Job: the backboard of a bank of five upright UV-C tubes on a mobile robot. It holds shelves, earthing strips and reflectors.

y runs forward from the tower's middle, z up from the floor.
- Front post: 40 mm wide, centred at y 380, M8 slot nuts at any height. There is no post at the inner edge; the next panel begins at y -2 and is joined on by small plates at z 790 and 1,435.
- Three shelves, 25 mm thick, y 2 to 400, undersides at z 405, 1,065 and 1,626, each held by two wood screws from behind.
- Four metal strips, 18 mm high, centred at z 592, 1,038, 1,105 and 1,551.
- An earth wire comes through near y 23, z 647.
- Cable ties go round post and panel at z 1,309 and 1,697.
- The bank weighs about 9 kg and hangs on the robot's heavy side. UV-C falls on the front.
- 20 a year, no tooling.

So many small screws at odd places suit wood: it takes a tapping screw anywhere and costs little to rout. I use 12 mm plywood, varnished, 398 mm wide and 1,363 high. It can't carry earth, which is why the strips get their own wire, through an 11 mm hole.

Four 9 mm holes in a column at y 380 take the M8 bolts into the post. The inner edge has only pilot holes for the joining plates, which lean it on its neighbour.

The shelf screws pass through 4.5 mm holes, countersunk from behind, 340 mm apart, so each shelf is gripped near its ends. Strips and plates get 2.5 mm pilots, which place them without measuring.

Two windows are cut between the strips, clear of every shelf. They remove 154,000 mm², or about 1.3 kg, from the side that is already too heavy. Two 7 mm holes beside the post let the cable ties through.

The model, in FreeCAD:

```python
"""Front lamp panel."""

import FreeCAD as App
import Part
from FreeCAD import Vector

SIDES = (-1, 1)
CLEARANCE = {3: 3.4, 4: 4.5, 5: 5.5, 6: 6.6, 8: 9}
PROFILE = 40
FACE = PROFILE / 2
TOWER_L = 800
POST_Y = TOWER_L / 2 - FACE
TIE_T = 1.2
PANEL_TIE_Z = {"rear": (1297, 1812), "front": (1309, 1697)}
PLY_T, BANK_W, BANK_Y = 12, 398, 201
BANKS = {"rear": (-1, 690), "front": (1, 405)}  # way, height of the foot
SHELF_T = 25
SHELF_Z = (0, 660, 1221)
SHELF_SCREW_Y = 170
REFLECTOR_Z = (410, 923)
REFLECTOR_FLAT = (8, 18)
REFLECTOR_SCREW = (sum(REFLECTOR_FLAT) / 2, 223)
BOND_SCREW_Y = 34
BOND_EARTH_Y = 178
BOND_WAY = 55
BOND_Z = [z + s * REFLECTOR_SCREW[1] for z in REFLECTOR_Z for s in SIDES]
PANEL_BOLT_Z = {"rear": (840, 1270, 1415, 1490, 1870), "front": (550, 1000, 1140, 1590)}
PANELS = {  # bank, lower and upper edge, windows (y0, y1, z0, z1)
    "rear lower": ("rear", 690, 1435, [(-335, -55, 914, 1282)]),
    "rear upper": ("rear", 1435, 2000, [(-335, -75, 1524, 1805)]),
    "front": ("front", 405, 1768, [(45, 325, 606, 990), (55, 275, 1158, 1370)])}
WINDOW_R, PILOT = 4, 2.5
SPLICE_Z = (790, 1435)
SPLICE_SCREWS = [(u, v) for u in (-16, 16) for v in (-18, 18)]


def block(x, y, z):
    """A box between two limits on each axis."""
    return Part.makeBox(x[1] - x[0], y[1] - y[0], z[1] - z[0], Vector(x[0], y[0], z[0]))


def holes(points, diameter, depth):
    return [Part.makeCylinder(diameter / 2, depth, point) for point in points]


def on_z(points, z):
    return [Vector(u, v, z) for u, v in points]


def slab(x, y, z, radius):
    """A box with round corners."""
    box = block(x, y, z)
    corners = [e for e in box.Edges if abs(e.Vertexes[0].Z - e.Vertexes[1].Z) > 0.001]
    return box.makeFillet(radius, corners)


def panel_layout(name):
    """A lamp panel lies flat with its tower side up: x is the robot's y, and y the height over the floor. Gives its holes by their use."""
    bank, low, high, _ = PANELS[name]
    way, foot = BANKS[bank]
    found = {
        "bolt": [(way * POST_Y, z) for z in PANEL_BOLT_Z[bank]],
        "tie": [(way * (POST_Y - FACE - TIE_T / 2), z) for z in PANEL_TIE_Z[bank]],
        "shelf": [(way * BANK_Y + s * SHELF_SCREW_Y, foot + z + SHELF_T / 2) for z in SHELF_Z for s in SIDES],
        "strip": [(way * BANK_Y + s * BOND_SCREW_Y, foot + z) for z in BOND_Z for s in SIDES],
        "earth": [(way * (BANK_Y - BOND_EARTH_Y), foot + BOND_Z[0] + BOND_WAY)],
        "splice": [(u, z + v) for z in SPLICE_Z for u, v in SPLICE_SCREWS if u * way > 0]}
    return {use: inside for use, points in found.items() if (inside := [p for p in points if low < p[1] < high])}


PANEL_HOLES = {"bolt": CLEARANCE[8], "tie": 7, "shelf": CLEARANCE[4], "strip": PILOT, "earth": 11, "splice": PILOT}
WOOD_SCREW_HEAD = 8.2
name = "front"

bank, low, high, windows = PANELS[name]
middle, layout = BANKS[bank][0] * BANK_Y, panel_layout(name)
panel = block((middle - BANK_W / 2, middle + BANK_W / 2), (low + 0.5 * (name == "rear upper"), high), (0, PLY_T))
cuts = [slab((y0, y1), (z0, z1), (0, PLY_T), WINDOW_R) for y0, y1, z0, z1 in windows]
for use, points in layout.items():
    cuts += holes(on_z(points, 0), PANEL_HOLES[use], PLY_T)
panel = panel.cut(cuts)

# 90 degree countersinks for the shelf screws
sink = (WOOD_SCREW_HEAD - CLEARANCE[4]) / 2
panel = panel.cut([Part.makeCone(CLEARANCE[4] / 2, WOOD_SCREW_HEAD / 2, sink, point)
                   for point in on_z(layout["shelf"], PLY_T - sink)])

result = panel
Part.show(result)
```
